An aircraft tug keeps its pump, valves and switchgear in a central compartment. This part closes it from above, and one person must be able to lift it off.

Measured back from the bay wall's front face and sideways from the middle:
- The opening is 1,050 mm wide. The head's skin starts at 1,019 mm.
- The top edges of cross walls support it at 0, 555 and 1,005 mm.
- M6 threads: two at 20 back, ±400; six at 120, 510 and 900 back, ±514.5.
- A gutter 25 mm wide runs along each side of the opening, under the cover's edge, and drains behind the rear cross wall.
- Two handles with M5 screws at ±60, at 25 and 720 back.
- A lamp plinth is centred at 850 back. The lamps' bodies and wires need an opening of 210 × 165 mm.

Rain must not run in over the bay wall. Its top must be level with the 4 mm hatches beside it. 40 a year.

To lie level with the hatches, the sheet is 4 mm thick as well. In 5052 aluminium it weighs about 11 kg, which one person can lift by the two handles. Steel would weigh three times as much. This alloy also folds without cracking and stands up to weather under paint.

The blank is cut by laser with all its holes, then folded once. The cross walls carry it at three lines, so it needs no ribs.

It is 1,046 mm wide, which leaves 2 mm to each side of the opening. Rain that enters there falls into the gutters. Its rear edge stops 4 mm short of the head's skin. At the front the sheet runs past the bay wall and folds down as a 30 mm lip, with 5 mm between lip and wall. Rain drips off there, and the lip stiffens the front edge. The inside bend radius is 5 mm.

Eight 6.6 mm holes take the cover's screws and four 5.5 mm holes the handles. The lamps' window has 30 mm corner radii.

CAD program (FreeCAD, mm):

```python
"""Centre cover. In the solid, y = 0 is the lip's front face, 9 mm ahead of the bay wall's, and z = 0 the sheet's underside.

The constants' y counts from the tug's mouth, with the bay wall's front face at BAY_Y.
"""

import math

import FreeCAD as App
import Part
from FreeCAD import Vector

SIDES = (1, -1)  # right, left
EDGE_BREAK = 0.3  # on the cut edges of the plates and sheets that a hand meets
CLEAR = {3: 3.4, 4: 4.5, 5: 5.5, 6: 6.6, 8: 9, 10: 11, 12: 13.5, 16: 17.5, 20: 22}  # clearance holes
BAY = 525
CROSS_T = 10
BAY_Y = 1000
REAR_Y = 2005
GUTTER = 25
GUTTER_T = 4
HINGE_Y = 2017
HATCH_GAP = 2
HANDLE_SPAN = 120
COVER_HANDLES = (1025, 1720)
COVER_T, COVER_R, COVER_W, COVER_Y, COVER_LIP = 4, 5, 1046, 991, 30
COVER_BLOCK = (40, 20, 20)  # tapped for the cover's screws
GUTTER_BLOCK = (20, 12, GUTTER - GUTTER_T)  # bridges the gutter, and lets the rain pass beneath
FRONT_SCREWS = [(s * 400, BAY_Y + CROSS_T + COVER_BLOCK[1] / 2) for s in SIDES]
SIDE_SCREWS = [(s * (BAY - GUTTER_BLOCK[2] / 2), y) for s in SIDES for y in range(1120, REAR_Y, 390)]
COVER_SCREWS = FRONT_SCREWS + SIDE_SCREWS
COVER_L = HINGE_Y - HATCH_GAP - COVER_Y
PLINTH_Y = 1850
PLINTH_WINDOW = (210, 165, 30)


def break_bent_edges(part, thickness):
    """Breaks a bent sheet's outline on both faces; the corners across its thickness stay."""
    box = part.BoundBox

    def is_cut(edge):
        centre = edge.CenterOfMass
        at_side = min(abs(centre.x - box.XMin), abs(centre.x - box.XMax)) < 0.01
        at_end = abs(centre.y - box.YMax) < 0.01 or abs(centre.z - box.ZMin) < 0.01
        return (at_side or at_end) and edge.Length > thickness + EDGE_BREAK

    return part.makeChamfer(EDGE_BREAK, [e for e in part.Edges if is_cut(e)])


COVER_HOLES = [(s * HANDLE_SPAN / 2, y - COVER_Y) for s in SIDES for y in COVER_HANDLES]

back, top = COVER_L, COVER_T
x = -COVER_W / 2
bend_y, bend_z = COVER_T + COVER_R, -COVER_R  # the bend's axis


def bend(radius):
    """The bend's arc, from the lip to the sheet."""
    d = radius * math.sqrt(0.5)
    return Part.Arc(
        Vector(x, bend_y - radius, bend_z),
        Vector(x, bend_y - d, bend_z + d),
        Vector(x, bend_y, bend_z + radius),
    ).toShape()


lip = Part.makePolygon([
    Vector(x, 0, bend_z),
    Vector(x, 0, top - COVER_LIP),
    Vector(x, COVER_T, top - COVER_LIP),
    Vector(x, COVER_T, bend_z),
])
sheet = Part.makePolygon([
    Vector(x, bend_y, 0),
    Vector(x, back, 0),
    Vector(x, back, top),
    Vector(x, bend_y, top),
])
section = Part.Face(Part.Wire(lip.Edges + [bend(COVER_R)] + sheet.Edges + [bend(COVER_R + COVER_T)]))
cover = break_bent_edges(section.extrude(Vector(COVER_W, 0, 0)), COVER_T)

cutters = [Part.makeCylinder(CLEAR[5] / 2, COVER_T + 2, Vector(hx, hy, -1)) for hx, hy in COVER_HOLES]
cutters += [Part.makeCylinder(CLEAR[6] / 2, COVER_T + 2, Vector(hx, hy - COVER_Y, -1)) for hx, hy in COVER_SCREWS]

width, length, radius = PLINTH_WINDOW
window = Part.makeBox(width, length, COVER_T + 2, Vector(-width / 2, PLINTH_Y - COVER_Y - length / 2, -1))
window = window.makeFillet(radius, [e for e in window.Edges if e.BoundBox.ZLength > COVER_T])
cutters.append(window)  # under the lamps

result = cover.cut(cutters)
Part.show(result)
```
